- Holds the upper ends of two guide rods, on which a welding head of 150 kg slides up and down by 100 mm.
- Datum: the face of an upright steel plate at the end of a boom, to which the part is welded.
- The rods hang down from it, one behind the other, 35 and 95 mm from that face. They are 40 mm in diameter, with a 36 mm shank at the top that ends in an M12 thread and a 58 mm washer.
- A screw jack carries the weight. The rods take only the tilting moment: 346 N m away from the plate and 81 N m sideways, shared by both.
- The slide binds if the rods are not parallel.
- Its top comes within 22 mm of the rods' shoulders.
- 24 a year.

Each rod passes about 178 N m into its seat, so the seats need length more than wall. A block of 60 mm square bar, 125 mm long, gives each shank 59 mm of bore. The peak pressure there is about 8.5 MPa.

The bores are 36 mm, so the rod's 40 mm shoulder pulls up against a spot face in the underside when the washer is tightened on top. A 0.5 mm countersink below clears the corner of that shoulder. Between the two bores 24 mm of steel remain, and 12 mm at the sides and the outer end.

The block is sawn from S355, which welds well to the plate. Its 60 x 60 mm end takes the 346 N m with about 10 MPa. Both seats are bored in one set-up after welding. That makes them parallel to each other and true to the plate, whatever the weld has pulled. The underside itself stays as the weld has tilted it, and a shoulder pulled up against a skew face bends its rod, so that the slide binds. So there is a spot face round each bore, 44 mm across and at most 0.5 mm deep, cut in the same set-up as the bores. That depth cleans up a tilt of 0.6 degrees. A cut that deep takes a countersink in the underside with it, so the countersink comes last, 0.5 mm into the spot face. The rods hang 0.5 mm higher for it, and at the bottom of its stroke the slide loses no more than that of its hold on them. The shank ends 0.5 mm below the top, so the washer still pulls the shoulder home.

The model, in build123d:

```python
"""Guide holder. The origin lies on the axis of the jack's screw, level with the underside; z points up, and the plate's face is x = 40."""

from build123d import *

JACK_OUT = 40
GUIDE_SHANK_D = 36
GUIDE_Y = 125
GUIDES = [(x, GUIDE_Y) for x in (5, -55)]  # about the screw; the second rod stands behind the first
HOLDER_L = 125
HOLDER_W = 60
HOLDER_H = 60
SPOT_FACE_D = 44
SPOT_FACE = 0.5  # deep at most; cut after welding, in one set-up with the bores


def slab(xs, ys, zs, mode=Mode.ADD):
    """A box in the open part, between two values on each axis."""
    with Locations((xs[0], ys[0], zs[0])):
        Box(xs[1] - xs[0], ys[1] - ys[0], zs[1] - zs[0], align=Align.MIN, mode=mode)


FLIP = Rot(180, 0, 0)

with BuildPart() as holder:
    slab((JACK_OUT - HOLDER_L, JACK_OUT), (GUIDE_Y - HOLDER_W / 2, GUIDE_Y + HOLDER_W / 2), (0, HOLDER_H))
    with Locations(*GUIDES):
        Cylinder(SPOT_FACE_D / 2, 2 * SPOT_FACE, mode=Mode.SUBTRACT)  # half of it lies below the underside
    with Locations(*[Pos(*guide, SPOT_FACE) * FLIP for guide in GUIDES]):
        CounterSinkHole(GUIDE_SHANK_D / 2, GUIDE_SHANK_D / 2 + 0.5, HOLDER_H, 90)

result = holder.part
```
